A toy car's face consists of two self-adhesive eyes, each 20 mm across, on a carrier that a child clips to either of two loops and pulls off again. Both loops are 4.4 mm wide. Take the top front edge of the loop, at its middle, as datum.

On the first loop the front bar is 2.8 mm thick and the top bar 3.2 mm, with an opening behind and below them. On the second both bars are 2.3 mm, and the corner is rounded to 4.4 mm. Under the second loop a deck begins 4.75 mm down. Its nose reaches 1 mm ahead of the datum out to 4.8 mm either side, and from there slopes back to 3 mm behind it at 7 mm. Wheels stand 24 mm either side. The face weighs about 2 g and gets knocked in play. Make it for 50,000 cars a year.

Between the wheels there is room for eyes centred 13 mm either side, which leaves 1 mm each. The plate is 1.5 mm thick, with an 18 mm disc behind each eye. A 20 mm disc would strike the deck's nose on the second loop.

Two jaws, 0.7 mm thick, straddle the loop. Barbs of 0.2 mm snap in behind the front bar: a 20° slope leads them on and a 40° slope lets them off again, so removal takes more force than fitting. They sit just below the 3.2 mm top bar. The jaws end 4.6 mm down, 0.15 mm above the deck. A small lug on top of the loop stops the face from sliding down.

ABS moulds cheaply, but it limits how stiff the jaws and how high the barbs can be. Jaws of 1.1 mm with barbs of 0.35 mm would each have to bend out 0.33 mm at 3.2 mm from the plate: 1.5 × 1.1 × 0.33 / 3.2² = 5.3%. Even if the bridge's own give halves that, it is more than the 2% or so that ABS bears time after time, and such jaws would whiten and crack at the root. With 0.7 mm jaws and 0.2 mm barbs, each bends out 0.18 mm at 3.04 mm: 1.5 × 0.7 × 0.18 / 3.04² = 2.0%, and the bridge's give brings it lower. They still hold: bent that far, each jaw presses back with about 2300 × 3.2 × 0.7³ × 0.18 / (4 × 3.04³) = 4 N, so it takes a few newtons to pull off a face that weighs 0.02 N. The bridge between the discs is 6.4 mm high and ends just above the barbs, so the mould reaches them from the front without a slide.

Off the car, the face is 46 mm long and fits wholly into the small-parts cylinder, so a small child could choke on it. The car must be sold for children over three only, with that warning on the pack.

CAD program (build123d, mm):

```python
"""Eye plate. Two jaws straddle the key loop. Their barbs snap into its opening, behind the front bar and under the top bar; a lug lies on top.
The barbs stand below the bridge, where the mould reaches them from the front.
The key loop is the brief's first loop, the nose loop its second. The origin lies on the plate's front face, 1.5 mm ahead of the brief's datum;
X runs across the car, Y up and Z forward."""

from math import radians, tan
from build123d import *

DRAFT = 0.6
RIB = 1.2
LOOP_W = 4.4  # nose loop and key loop both take the eye plate
LOOP_BAR = 2.8
LOOP_TOP_BAR = 3.2
EYE_X = 13  # on the nose loop the eyes stand between the front wheels
EYE_PLATE_T, BRIDGE_H = 1.5, 6.4
EYE_DISC_D = 18  # behind each eye; it clears the deck's nose
CLIP_L, JAW_T, JAW_H = 4.6, 0.7, 4.6  # thin jaws and low barbs keep the ABS to 2% strain
BARB, BARB_HOLD, BARB_LEAD = 0.2, 40, 20  # its height, and the angles at which it holds and goes on
CUT = Mode.SUBTRACT


def drafted(sketch, start, end, mode=Mode.ADD, lean=DRAFT):
    """Extrudes a sketch from the height start to the height end, narrowing by the draft."""
    base = Plane((0, 0, start), x_dir=(1, 0, 0), z_dir=(0, 0, end - start))
    for face in sketch.faces():
        with BuildPart() as feature:
            extrude(face.moved(Pos(0, 0, start)), abs(end - start), dir=base.z_dir)
            if lean:
                draft(feature.faces().filter_by(Plane.XY, reverse=True), base, lean)
        add(feature.part, mode=mode)


def block(x0, x1, y0, y1, start, end, mode=Mode.ADD, lean=DRAFT, r=0):
    with BuildSketch() as plan:
        with Locations(((x0 + x1) / 2, (y0 + y1) / 2)):
            Rectangle(abs(x1 - x0), abs(y1 - y0))
        if r:
            fillet(plan.vertices(), r)
    drafted(plan.sketch, start, end, mode, lean)


def along_y(section, y0, y1, mode=Mode.ADD):
    extrude(Plane.XZ.offset(-y0) * section, y1 - y0, dir=(0, 1, 0), mode=mode)


BARB_CREST = -EYE_PLATE_T - LOOP_BAR - BARB / tan(radians(BARB_HOLD))

root, back, tip = LOOP_W / 2 + 0.02, -EYE_PLATE_T, -EYE_PLATE_T - CLIP_L
with BuildSketch() as barb:
    with BuildLine():
        Polyline((root, back - LOOP_BAR), (root - BARB, BARB_CREST), (root - BARB, tip + BARB / tan(radians(BARB_LEAD))), (root, tip), close=True)
    make_face()
with BuildPart() as jaws:
    block(-root - JAW_T, root + JAW_T, -JAW_H, 0, back, tip)
    block(-root, root, -2 * JAW_H, JAW_H, back, tip, CUT, lean=0)
    for section in (barb.sketch, barb.sketch.mirror(Plane.YZ)):
        along_y(section, 0.1 - JAW_H, -LOOP_TOP_BAR - 0.05)
with BuildPart() as plate:
    with BuildSketch() as outline:
        Rectangle(2 * EYE_X, BRIDGE_H)
        with Locations((-EYE_X, 0), (EYE_X, 0)):
            Circle(EYE_DISC_D / 2)
    extrude(amount=-EYE_PLATE_T)
    add(jaws.part)
    block(-1, 1, 0, RIB, back, tip)

result = plate.part
```
